Mounted on a bought reducer, this pinion drives the forearm's gear wheel at half its torque: 2,100 Nm at peak, reversing, in oil.

Heights count from the reducer's output face, z = 0. That face is 136 mm across. It has a spigot of 70 mm, 5 high, eight tapped M10 holes on a 92 mm circle, and a reamed 12 mm hole on the same circle, midway between two of them.

The wheel has 54 teeth of module 5 at 20°, between z = 5 and 53. The distance between axes is 202.5 mm, and can be adjusted by 0.2 either way to take out backlash. The housing leaves a room of 84 mm radius, up to z = 70. Nothing supports the pinion's free end. We make 150 robots a year, with one pinion in each.

Half of 54 is 27 teeth, 145 mm over the tips. I make the face 52 mm, from z = 4 to 56, so it covers the wheel's 48 with something over at each end. The peak force of 31 kN gives 130 MPa over 48 × 5, or roughly 340 at the root. 16MnCr5 suits that, hobbed, case-hardened and then ground on the flanks.

The screws are the tight spot. Eight M10 of class 12.9 at a low preload of 38 kN hold 8 × 38 × 0.15 × 46 = 2,100 Nm, with no margin. They are therefore tightened to 50 kN, for 2,760 Nm, and a pin in a reamed hole backs them.

Their heads sink 14 mm into 18 mm counterbores, so nothing stands out of the end. That leaves 6 mm of steel under the tooth roots. A ground recess of 70 mm, 6 deep, centres the pinion. Below the teeth a 120 mm collar, 4 high, keeps them off the reducer. The bore is 56.

CAD program (build123d, mm):

```python
"""Roll pinion."""

import math
from functools import cache
from typing import NamedTuple
from build123d import *

PITCH = {4: 0.7, 6: 1, 8: 1.25, 10: 1.5, 12: 1.75, 16: 2}
TAP_DRILL = {4: 3.3, 6: 5, 8: 6.8, 10: 8.5, 12: 10.2, 16: 14}
CLEARANCE = {4: 4.5, 6: 6.6, 8: 9, 10: 11, 12: 13.5, 16: 17.5}
HEAD = {4: 7, 6: 10, 8: 13, 10: 16, 12: 18, 16: 24}
COUNTERBORE = {4: 8, 6: 11, 8: 15, 10: 18, 12: 20, 16: 26}
HEX_KEY = {4: 3, 6: 5, 8: 6, 10: 8, 12: 10, 16: 14}
SPOT_STOCK = 2  # on the seat of a screw's head in a cored pocket
DOWEL = (12, 30)


def polar(radius, angle):
    return radius * math.cos(math.radians(angle)), radius * math.sin(math.radians(angle))


def circle(pcd, count, first=0):
    return tuple(polar(pcd / 2, first + 360 * k / count) for k in range(count))


def up(z, x=0, y=0):
    return Plane((x, y, z), (1, 0, 0), (0, 0, 1))


def down(z, x=0, y=0):
    return Plane((x, y, z), (1, 0, 0), (0, 0, -1))


def outline(points, at=Plane.XY):
    """A face through points (x, y); a third value rounds that corner."""
    if sum(a[0] * b[1] - b[0] * a[1] for a, b in zip(points, [*points[1:], points[0]])) < 0:
        points = points[::-1]
    edges, ends = [], []
    for before, p, after in zip([points[-1], *points], points, [*points[1:], points[0]]):
        tip = Vector(p[:2])
        a, b = (Vector(before[:2]) - tip).normalized(), (Vector(after[:2]) - tip).normalized()
        half, r = math.radians(a.get_angle(b)) / 2, p[2] if len(p) > 2 else 0
        ends.append((tip + a * r / math.tan(half), tip + (a + b).normalized() * (r / math.sin(half) - r), tip + b * r / math.tan(half)) if r else (tip,))
    for this, following in zip(ends, [*ends[1:], ends[0]]):
        if len(this) > 1:
            edges.append(Edge.make_three_point_arc(*this))
        if (this[-1] - following[0]).length > 1e-6:
            edges.append(Edge.make_line(this[-1], following[0]))
    return at * Face(Wire(edges))


def turned(profile, at=Plane.XY):
    """The solid that the profile (radius, z) sweeps about the plane's normal."""
    return at * Solid.revolve(outline(profile, Plane.XZ), 360, Axis.Z)


def rod(d, z0, z1, at=Plane.XY):
    return Solid.make_cylinder(d / 2, z1 - z0, at.offset(z0))


def eased(profile, size=0.5):
    """A turned profile with a lead-in chamfer on each outside corner; a third value sets that corner's own."""
    way = sum(a[0] * b[1] - b[0] * a[1] for a, b in zip(profile, [*profile[1:], profile[0]]))
    points = []
    for before, p, after in zip([profile[-1], *profile], profile, [*profile[1:], profile[0]]):
        tip, c = Vector(p[:2]), p[2] if len(p) > 2 else size
        a, b = (Vector(before[:2]) - tip).normalized(), (Vector(after[:2]) - tip).normalized()
        if c and p[0] and abs(a.dot(b)) < 0.1 and b.cross(a).Z * way > 0:
            points += [(round(q.X, 4), round(q.Y, 4)) for q in (tip + a * c, tip + b * c)]
        else:
            points.append(p[:2])
    return points


def stepped(*steps, start=0):
    """One side of a turned profile from its steps (diameter, z where it ends)."""
    points = []
    for d, z in steps:
        points += [(d / 2, start), (d / 2, z)]
        start = z
    return points


def lathed(outside, inside=None, size=0.5):
    """The closed, chamfered profile of a turned piece; both sides are given with z rising."""
    return eased(outside + (inside or [(0, outside[0][1]), (0, outside[-1][1])])[::-1], size)


class Holes(NamedTuple):
    """Holes into the plane. thread: depth that is tapped at d; sink: counterbore (diameter, depth); over: metal above the plane; fine: the pitch, if it isn't coarse; back: spot face at the far end (diameter, depth of its seat)."""

    what: str
    at: Plane
    spots: tuple
    d: float
    depth: float
    thread: float = 0
    sink: tuple = (0, 0)
    through: bool = False
    reamed: bool = False
    over: float = 0
    fine: float = 0
    back: tuple = ()

    @property
    def pitch(self):
        return self.fine or PITCH[self.d]

    @property
    def tap_drill(self):
        return self.d - self.fine if self.fine else TAP_DRILL[self.d]

    def places(self):
        return [self.at.location * Pos(x, y) for x, y in self.spots]

    def tools(self):
        r = (self.tap_drill if self.thread and not self.through else self.d) / 2
        wide, deep = (self.d, self.thread) if self.thread and not self.through else self.sink
        mouth = [(wide / 2, self.over), (wide / 2, -deep), (r, -deep)] if deep else [(r, self.over)]
        end = [(r, -self.back[1]), (self.back[0] / 2, -self.back[1]), (self.back[0] / 2, -self.depth)] if self.back else [(r, -self.depth)]
        tool = turned([(0, self.over), *mouth, *end, (0, -self.depth - (0 if self.through else 0.6 * r))])
        return [place * tool for place in self.places()]


class Bolts(NamedTuple):
    """A set of socket cap screws. Planes given to it are the joint face, with z toward the heads."""

    size: int
    length: int
    grip: float
    spots: tuple
    sink: float = 0

    def clear(self, what, at, start=0, over=0):
        top = self.grip + self.sink
        return Holes(what, at.offset(top), self.spots, CLEARANCE[self.size], top - start, sink=(COUNTERBORE[self.size], self.sink), through=True, over=over)

    def pockets(self, at, over):
        """Cored room for heads under a flange."""
        return [rod(COUNTERBORE[self.size] + 2, self.grip + SPOT_STOCK, self.grip + self.sink + over, Plane(at.location * Pos(x, y))) for x, y in self.spots]

    def plain(self, what, at):
        """The holes from the joint face into those pockets, each with a seat that is spot-faced from behind."""
        return Holes(what, Plane(at.origin, at.x_dir, -at.z_dir), tuple((x, -y) for x, y in self.spots), CLEARANCE[self.size], self.grip + SPOT_STOCK + 1, through=True, back=(COUNTERBORE[self.size], self.grip))

    def tapped(self, what, at, through=0):
        thread = through or math.ceil(self.length - self.grip + 2 * PITCH[self.size])
        return Holes(what, at, self.spots, self.size, through or math.ceil(thread + 2.5 * PITCH[self.size]), thread, through=bool(through))

    def screws(self, frame):
        return [frame * Pos(x, y, self.grip) * make_cap_screw(self.size, self.length) for x, y in self.spots]


def machine(*features):
    """Cuts seats and holes from the piece that is being built."""
    if features:
        add([tool for feature in features for tool in feature.tools()], mode=Mode.SUBTRACT, clean=False)


def dowel_holes(at, spots, size=DOWEL):
    return Holes("dowels", at, spots, size[0], size[1] / 2 + 3, reamed=True)


class Gear(NamedTuple):
    module: float
    teeth: int
    face: float
    bore: float = 0
    length: float = 0
    close: bool = False  # it runs behind a reducer, at a centre distance that is set

    @property
    def r(self):
        return self.module * self.teeth / 2

    @property
    def tip(self):
        return self.r + self.module

    @property
    def backlash(self):
        return 0.01 if self.close else 0.05 * self.module  # the maker grinds the close ones and laps the mitre pairs after hardening


def half_tooth(module, teeth, radius, backlash):
    """Half the angle that a 20 degree involute tooth spans at this radius."""
    pressure = math.radians(20)
    roll = math.acos(min(module * teeth / 2 * math.cos(pressure) / radius, 1))
    return (math.pi / 2 - backlash / module) / teeth + math.tan(pressure) - pressure - math.tan(roll) + roll


def root_fillet(gear):
    """(radius, degrees from the tooth's middle) along the curve that the hob's rounded tip leaves."""
    tip, lean = 0.2 * gear.module, math.tan(math.radians(20))
    depth = 1.25 * gear.module - tip
    aside = (math.pi / 4 + 1.25 * lean) * gear.module - gear.backlash / 2 + tip * math.tan(math.radians(35))
    points = []
    for rolled in (depth / lean * t for t in (0, 0.12, 0.3, 0.55, 1)):
        reach = 1 + tip / math.hypot(rolled, depth)
        x, y = rolled * reach, gear.r - depth * reach
        points.append((math.hypot(x, y), math.degrees((aside + rolled) / gear.r - math.atan2(x, y))))
    return points


def toothed(gear, inner=False):
    """The outline of a spur gear with a tooth on +x; inner: the opening of a ring gear, which has a gap there."""
    m, z = gear.module, gear.teeth
    root = [] if inner else root_fillet(gear)
    start, high = (gear.r - 0.85 * m, gear.r + 1.25 * m) if inner else (root.pop()[0], gear.tip)
    radii = [start + (high - start) * t for t in (0.1 * bool(root), 0.3, 0.6, 1)]
    flank = root + [(r, math.degrees(half_tooth(m, z, r, -gear.backlash if inner else gear.backlash))) for r in radii]
    edges = []
    for k in range(z):
        at = lambda r, a: polar(r, a + 360 * k / z)
        (low, foot), top = flank[0], flank[-1][1]
        edges += [Edge.make_spline([at(r, -a) for r, a in flank]), Edge.make_three_point_arc(at(high, -top), at(high, 0), at(high, top)), Edge.make_spline([at(r, a) for r, a in flank[::-1]])]
        edges.append(Edge.make_three_point_arc(at(low, foot), at(low, 180 / z), at(low, 360 / z - foot)))
    return Face(Wire(edges))


@cache
def make_cap_screw(size, length):
    with BuildPart() as screw:
        add(turned([(0, -length), (size / 2 - 0.6, -length), (size / 2, 0.6 - length), (size / 2, 0), (HEAD[size] / 2, 0), (HEAD[size] / 2, 0.9 * size), (HEAD[size] / 2 - 0.1 * size, size), (0, size)]))
        with BuildSketch(up(size)):
            RegularPolygon(HEX_KEY[size] / 2, 6, major_radius=False)
        extrude(amount=-0.55 * size, mode=Mode.SUBTRACT)
    return screw.part


class Reducer(NamedTuple):
    name: str
    ratio: int
    flange_d: float
    flange: float
    body_d: float
    body: float
    out_d: float
    out: float
    spigot: float
    rear_pilot: float
    shaft: float
    closed: bool = False  # its case turns, and has a back wall that carries the input

    @property
    def groove(self):
        return self.rear_pilot - 5  # under its O-ring

    def with_collar(self, low, high, play=0):
        return stepped((self.shaft + 2 * play, 0.7 * self.body - play), (self.shaft + 10 + 2 * play, 0.8 * self.body + play), (self.shaft + 2 * play, high), start=low)


SPIGOT = 5


def cut_teeth(gear, z):
    """Cuts the gaps into the blank that is being built."""
    extrude(up(z) * (Face(Wire.make_circle(gear.tip + 5)) - toothed(gear)).faces()[0], gear.face, dir=(0, 0, 1), mode=Mode.SUBTRACT)


ROLL_PINION = Gear(5, 27, 52, close=True)
ROLL_REDUCER, TWIST_REDUCER = (
    Reducer(f"cycloidal reducer 190, {ratio} to 1, 1225 Nm at full speed and 3060 Nm at most, {inlet}, with main bearings and seals", ratio, 190, 23, 160, 73, 136, 78, 70, 150, shaft, inlet == "turning case") for ratio, inlet, shaft in ((101, "bored input", 38), (75, "turning case", 28))
)
ROLL_PINION_BOLTS = Bolts(10, 60, ROLL_PINION.face + 4 - 14, circle(92, 8, 22.5), 14)
ROLL_PINION_PROFILE = lathed(stepped((120, 4), (2 * ROLL_PINION.tip, 4 + ROLL_PINION.face)), stepped((ROLL_REDUCER.spigot, SPIGOT + 1), (56, 4 + ROLL_PINION.face)), 1)
ROLL_PINION_DOWELS = circle(92, 1)
ROLL_PINION_HOLES = [ROLL_PINION_BOLTS.clear("reducer", up(0)), dowel_holes(down(0), ROLL_PINION_DOWELS)]


@cache
def make_roll_pinion():
    with BuildPart() as pinion:
        add(turned(ROLL_PINION_PROFILE))
        cut_teeth(ROLL_PINION, 4)
        machine(*ROLL_PINION_HOLES)
    return pinion.part


result = make_roll_pinion()
```
